Sloping skirt panels hang from the edge of a mobile robot's deck. Design the bracket that joins panel and deck along the sides and corners; each robot has eight, so 240 are needed a year.

Measure from the deck's upper edge.
- The deck is 6 mm thick. It has pairs of 5 mm holes, 25 mm apart and 28 mm in from the edge.
- The panel's inner face starts 0.4 mm outside the edge and falls outward at 51.8° to the horizontal. Its pairs of 5 mm holes, also 25 mm apart, lie 16 mm down the slope.
- Screws are M4, put in from above and from outside. Nobody can reach behind the panel once it hangs.
- A panel weighs up to 0.5 kg and is shaken when the robot crosses door sills. The shorter panels hang from one bracket only.

Two flat faces at a fixed angle make a bent strip. Since nobody can hold a nut behind the panel, the bracket itself carries the threads. That sets the thickness: 5 mm of S235 gives an M4 screw about seven turns.

The strip is 42 mm wide, which leaves 8.5 mm from each hole's centre to the edge. Two screws in each face keep a panel on a single bracket from turning. One leg lies under the deck and runs 8 mm past the centres of its holes. The other follows the panel for 40 mm down the slope.

The bend has a 5 mm inside radius. Its outer curve ends about 12.5 mm down the slope, so the panel's threads at 16 mm start just clear of it. They are tapped after bending. The blank is laser cut, which needs no tool of its own, and the finished bracket is tumbled and zinc plated.

CAD program (build123d, mm):

```python
"""Side bracket."""

import math
from collections import namedtuple
from build123d import *

def polar(radius, angle):
    return radius * math.cos(math.radians(angle)), radius * math.sin(math.radians(angle))


LEAD_IN = 0.5
PITCH = {3: 0.5, 4: 0.7, 5: 0.8, 6: 1, 8: 1.25, 10: 1.5, 12: 1.75}
SLOT_ARC = 80
DECK_T = 6
SKIRT_H = 99
SKIRT_END_OUT = 68
SKIRT_SIDE_OUT = 78
SKIRT_GAP = 0.4
BRACKET_W, BRACKET_T, BRACKET_PITCH, BRACKET_IN, BRACKET_DOWN, BRACKET_LEG = 42, 5, 25, 28, 16, 40
CUT = Mode.SUBTRACT


def across_z(z, way=1, x=0, y=0):
    """The plane at z that looks along way * Z; its own x is X."""
    return Plane((x, y, z), x_dir=(1, 0, 0), z_dir=(0, 0, way))


def outline(points, plane=Plane.XY):
    return plane * Face(Wire.make_polygon([(*p, 0) for p in points]))


def bent_strip(points, thickness, width, plane, radius=None):
    """Bent sheet from its middle line, drawn on the plane and reaching half the width to each side."""
    with BuildSketch(plane) as section:
        with BuildLine():
            FilletPolyline(*points, radius=(radius or thickness) + thickness / 2)
        trace(line_width=thickness)
    extrude(section.sketch, width / 2, dir=plane.z_dir, both=True)


Cut = namedtuple("Cut", "kind plane d depth at", defaults=([(0, 0)],))


def pilot_depth(cut):
    """How deep the drill's full diameter goes."""
    return cut.depth + {"tap": 3 * PITCH.get(cut.d, 0), "ream": 1}.get(cut.kind, 0)


def pilot_d(cut):
    return {"tap": round(cut.d - PITCH.get(cut.d, 0), 1), "ream": round(cut.d - 0.2, 1)}.get(cut.kind, cut.d)


def machine(cuts, mode=CUT):
    for cut in cuts.values():
        if cut.kind in ("slot", "arc"):
            with BuildSketch(cut.plane) as slot:
                if cut.kind == "arc":
                    SlotArc(Edge.make_circle(cut.at[0], start_angle=cut.at[1] - SLOT_ARC / 2, end_angle=cut.at[1] + SLOT_ARC / 2), cut.d)
                else:
                    SlotCenterPoint((Vector(cut.at[0]) + Vector(cut.at[1])) / 2, cut.at[1], cut.d)
            extrude(slot.sketch, cut.depth, dir=-cut.plane.z_dir, mode=mode)
            continue
        mouth = [(cut.d + 2 * LEAD_IN, 0), (cut.d, -LEAD_IN)] if cut.kind == "bore" else [(cut.d, 0)]
        floor = [(0, -cut.depth)]
        if cut.kind in ("drill", "tap", "ream"):
            step = [] if cut.kind == "drill" else [(pilot_d(cut), -cut.depth), (pilot_d(cut), -pilot_depth(cut))]
            floor = [*step, (0, -pilot_depth(cut) - pilot_d(cut) / 2 * math.tan(math.radians(20)))]
        section = outline([(d / 2, z) for d, z in [(0, 0), *mouth, (cut.d, -cut.depth), *floor]], Plane.XZ)
        with Locations(*spots(cut)):
            add(Solid.revolve(section, 360, Axis.Z), mode=mode)


def spots(cut, lift=0):
    """The places of a pattern's holes, lifted off its plane."""
    return [cut.plane.location * Pos(x, y, lift) for x, y in cut.at]


def skirt_slope(k):
    return math.degrees(math.atan2(SKIRT_H, SKIRT_SIDE_OUT if k % 4 else SKIRT_END_OUT))


def skirt_face(k):
    """The inner face of a skirt panel, from its deck edge; y runs up the slope."""
    return Pos(0, -SKIRT_GAP) * Rot(skirt_slope(k), 0, 0)


def bracket_holes(middles, y):
    return [(x + side * BRACKET_PITCH / 2, y) for x in middles for side in (-1, 1)]


def bracket_cuts(k):
    return {"deck screws": Cut("tap", across_z(-DECK_T), 4, BRACKET_T + 1.5, bracket_holes([0], BRACKET_IN)),
            "panel screws": Cut("tap", Plane(skirt_face(k)), 4, BRACKET_T + 1.5, bracket_holes([0], -BRACKET_DOWN))}


k = 1

run, rise = polar(1, skirt_slope(k))
_, y, z = (skirt_face(k) * Pos(0, -BRACKET_LEG, -BRACKET_T / 2)).position
level = -DECK_T - BRACKET_T / 2
with BuildPart() as bracket:
    bent_strip([(y, z), (y + (level - z) * run / rise, level), (BRACKET_IN + 8, level)], BRACKET_T, BRACKET_W, Plane.YZ)
    machine(bracket_cuts(k))

result = bracket.part
```
